In a parallel gripper the sliders run to one side of the middle plane, but the fingers must meet on it, and this part bridges the two. Take x from the finger's front face, where its pad is bonded, y from the middle plane and z from the slider's seat: the seat spans y -14.5 to -8, with M2.5 threads at x 6 and 14 and holes for 2.5 mm dowels at x 2.3 and 10, all at y -11.25, and the body's top lies 0.5 mm below it. The finger stands at z 8.5 on a foot 14 mm long and 13.5 mm wide, centred on y 0, with an M3 screw from above at x 7.5 and 2.5 mm dowels at (3.5, ±3.8); it brings 60 N along x, as high as z 46.5, and users change it often. Make 1,000 a year, for dry indoor use.

I need a short, stiff bridge that sets the finger square every time. It is milled from 6061 flat bar in two set-ups.

The plate is 17.5 mm long and 5.5 mm thick. A grip at the fingertip twists it with 60 x 46.5 = 2.8 N·m, about 20 MPa in that section. Under the finger a pedestal rises to 8.5 mm. The 3 mm step lets the heads of the M2.5 screws finish 0.5 mm below the finger's seat, and a 1 mm radius eases its foot.

All four dowels are pressed into this part: two point down into the slider, two up into the finger. The dowels, not the screws, then set the alignment, and they stay in the plate when a finger comes off. The finger's hole goes right through, and the M3 screw reaches 6 mm into it. Frequent finger changes would wear a thread cut straight into the 6061 until it stripped, so the hole is tapped 3.65 mm across for a stainless M3 wire thread insert 4.5 mm long. The insert is set 0.4 mm below the pedestal's top, so the screw fills its whole length and stands 1.1 mm beyond it; its tang is broken off to let the screw pass.

The model, in build123d:

```python
"""Jaw plate. Reaches from the slider to the middle plane, where its pedestal carries the finger."""

from build123d import *

CLEAR = {2: 2.4, 2.5: 3, 3: 3.4, 6: 6.6}
LEAD_IN = 0.3
DOWEL_GRIP = 0.02
TRACK_IN = 8
TRACK_OUT = 14.5
DOWEL_ROOM = 1  # depth beyond a dowel's end
JAW_L, JAW_T, JAW_H, JAW_R, PEDESTAL_W = 17.5, 5.5, 8.5, 1, 14
JAW_SCREW_Y, JAW_SCREW_X, JAW_SCREW_PITCH = -(TRACK_IN + TRACK_OUT) / 2, 10, 8
JAW_SCREWS = [(JAW_SCREW_X + side * JAW_SCREW_PITCH / 2, JAW_SCREW_Y) for side in (-1, 1)]
JAW_DOWEL_D = 2.5
JAW_DOWEL_L = 6
JAW_DOWELS = [(2.3, JAW_SCREW_Y), (JAW_SCREW_X, JAW_SCREW_Y)]
BOSS_L = 14
BOSS_W = 13.5
FINGER_EDGE_R, ROOT_R = 0.8, 1
FINGER_SCREW_X = 7.5
INSERT_THREAD_D = 3.65  # outside diameter of the tapped thread that takes an M3 wire insert
FINGER_DOWELS = [(3.5, -3.8), (3.5, 3.8)]
FINGER_DOWEL_D = 2.5
ON = (Align.CENTER, Align.CENTER, Align.MIN)
UNDER = (Align.CENTER, Align.CENTER, Align.MAX)
FLIP = Rot(180, 0, 0)


def from_above(points, z):
    return [Pos(x, y, z) for x, y in points]


def from_below(points, z):
    return [Pos(x, y, z) * FLIP for x, y in points]


def drilled(d, depth):
    """A hole down from each current location."""
    Cylinder(d / 2, depth, align=UNDER, mode=Mode.SUBTRACT)


def sunk(d, mouth):
    """A 90 degree countersink on a hole of diameter d."""
    Cone(d / 2, mouth / 2, (mouth - d) / 2, align=UNDER, mode=Mode.SUBTRACT)


def bored(d, depth, lead_in=LEAD_IN):
    """A seat with a lead-in."""
    drilled(d, depth)
    sunk(d, d + 2 * lead_in)


with BuildPart() as plate:
    Box(4 * JAW_L, 2 * JAW_L, JAW_T, align=ON)
    with BuildSketch(Plane.XY.offset(JAW_T)):
        with Locations((0, (BOSS_W - PEDESTAL_W) / 2)):
            RectangleRounded(2 * BOSS_L, PEDESTAL_W, FINGER_EDGE_R)
    extrude(amount=JAW_H - JAW_T)
    fillet(plate.faces().filter_by(Plane.XY).sort_by(Axis.Z)[1].inner_wires()[0].edges(), ROOT_R)
    with BuildSketch():
        with Locations((0, -TRACK_OUT)):
            RectangleRounded(JAW_L, TRACK_OUT + BOSS_W / 2, JAW_R, align=(Align.MIN, Align.MIN))
    extrude(amount=JAW_H, mode=Mode.INTERSECT)
    with Locations(from_above(JAW_SCREWS, JAW_T)):
        drilled(CLEAR[2.5], JAW_T)
    # The finger's screw, in a wire insert 4.5 long; two dowels clock the finger on the plate, and two the plate on its slider
    with Locations((FINGER_SCREW_X, 0, JAW_H)):
        drilled(INSERT_THREAD_D, JAW_H)
    with Locations(from_above(FINGER_DOWELS, JAW_H)):
        bored(FINGER_DOWEL_D - DOWEL_GRIP, JAW_H)
    with Locations(from_below(JAW_DOWELS, 0)):
        bored(JAW_DOWEL_D - DOWEL_GRIP, JAW_DOWEL_L / 2 + DOWEL_ROOM)

result = plate.part
```
